This lever turns a vehicle's wheel carrier when the tie rod pushes it. Take the tie rod's ball stud as zero, with x along the vehicle and y outward. The stud comes from below, with a 1:10 taper that is 14 mm across at the arm's lower face, and its ball lies 23 mm under that face. The carrier offers the underside of a 20 mm thick ear, with two holes at x 143 and 177, y 32, which are reamed to 13 mm with the arm clamped to it. A nut, 24 mm across its corners, hangs under the same ear at x 160, y -8, and the carrier's upright begins to curve in at y 53. If one wheel jams, the rod brings the whole 6 kN of the steering gear, mostly along y. It is exposed to road salt; 120 of this hand are made a year.

Bending is worst at the first bolt hole, 143 mm from the ball: 6 kN x 0.143 = 858 N·m. There the arm is 43 mm wide and 12 thick, less the 13 mm hole, which makes 239 MPa. The low ball adds twist, about 300 MPa together. S355 still holds that, and can be cut from plate by laser.

The width can't grow at that point, because the nut lies on one side and the upright's curve on the other. So the edge steps back to y 9 there and leaves about 5 mm to the nut. Toward the middle, where there is room, the arm widens to over 50 mm.

The bolts stand only 34 mm apart, so the nearer one sees 6 x 177 / 34 = 31 kN. Friction under an M12 holds about 6. I therefore ream both holes, through arm and ear clamped together, for fitted bolts, which carry it in shear. The taper is milled, and zinc keeps off rust.

CAD program (build123d, mm):

```python
"""Steering arm."""

import math
from collections import namedtuple
from build123d import *

PITCH = {3: 0.5, 4: 0.7, 5: 0.8, 6: 1, 8: 1.25, 10: 1.5, 12: 1.75}
CORE = {3: 2.5, 4: 3.3, 5: 4.2, 6: 5, 8: 6.8, 10: 8.5, 12: 10.2}  # tap drills
TAPER = 1 / 10  # of a ball stud, on its diameter
PZ = (0, 0, 1)
NZ = (0, 0, -1)
BOTH = (1, -1)
Drilled = namedtuple("Drilled", "at along d depth kind", defaults=["plain"])
AXLE_X = 950
STEER_T, STEER_BOLT_X, STEER_BOLT_Y, FITTED_D = 12, 17, 592, 13  # fitted bolts DIN 609 M12
TIE_X = 790
TIE_Y = 560
TIE_STUD = 14


def drill(holes):
    """Cuts a list of holes into the piece that is being built. Threads are plain, at their major diameter."""
    tools = []
    for hole in holes:
        mouth = Plane(hole.at, z_dir=hole.along)
        if hole.kind == "taper":
            tools.append(Solid.make_cone(hole.d / 2, (hole.d - TAPER * hole.depth) / 2, hole.depth, mouth))
        else:
            tools.append(Solid.make_cylinder(hole.d / 2, hole.depth, mouth))
        if hole.kind == "tapped":
            tools.append(Solid.make_cylinder(CORE[hole.d] / 2, 3 * PITCH[hole.d], mouth.offset(hole.depth)))
        if hole.kind == "sunk":
            tools.append(Solid.make_cone(hole.d, hole.d / 2, hole.d / 2, mouth))
    add(tools, mode=Mode.SUBTRACT)


def outline(points, plane=Plane.XY):
    """A closed outline through points; a third number rounds that corner."""
    corners = [Vector(*p[:2]) for p in points]
    radii = [p[2] if len(p) > 2 else 0 for p in points]
    ends, edges = [], []
    for k, (corner, radius) in enumerate(zip(corners, radii)):
        back, on = (corners[k - 1] - corner).normalized(), (corners[(k + 1) % len(corners)] - corner).normalized()
        half = math.acos(max(-1, min(1, back.dot(on)))) / 2
        reach = radius / math.tan(half) if radius else 0
        middle = corner + (back + on).normalized() * (radius / math.sin(half) - radius) if radius else None
        ends.append((corner + back * reach, middle, corner + on * reach))
    for k, (start, middle, end) in enumerate(ends):
        if (start - ends[k - 1][2]).length > 1e-6:
            edges.append(Edge.make_line(ends[k - 1][2], start))
        if middle is not None:
            edges.append(Edge.make_three_point_arc(start, middle, end))
    face = Face(Wire(edges))
    return plane.from_local_coords(face if face.normal_at().Z > 0 else -face)


STEER_ROOT = (AXLE_X - TIE_X, STEER_BOLT_Y - TIE_Y)
STEER_TAPER = Drilled((0, 0, 0), PZ, TIE_STUD, STEER_T, "taper")
STEER_HOLES = [Drilled((STEER_ROOT[0] + s * STEER_BOLT_X, STEER_ROOT[1], STEER_T), NZ, FITTED_D, STEER_T, "reamed") for s in BOTH]


def steering_arm_outline():
    x, y = STEER_ROOT
    return outline([(-18, -18, 17), (x - 48, -14, 20), (x - 20, y - 23, 20), (x + 34, y - 23, 8), (x + 34, y + 20, 8), (x - 50, y + 20, 30), (-18, 15, 14)])


with BuildPart() as arm:
    extrude(steering_arm_outline(), amount=STEER_T)
    drill([STEER_TAPER, *STEER_HOLES])

result = arm.part
```
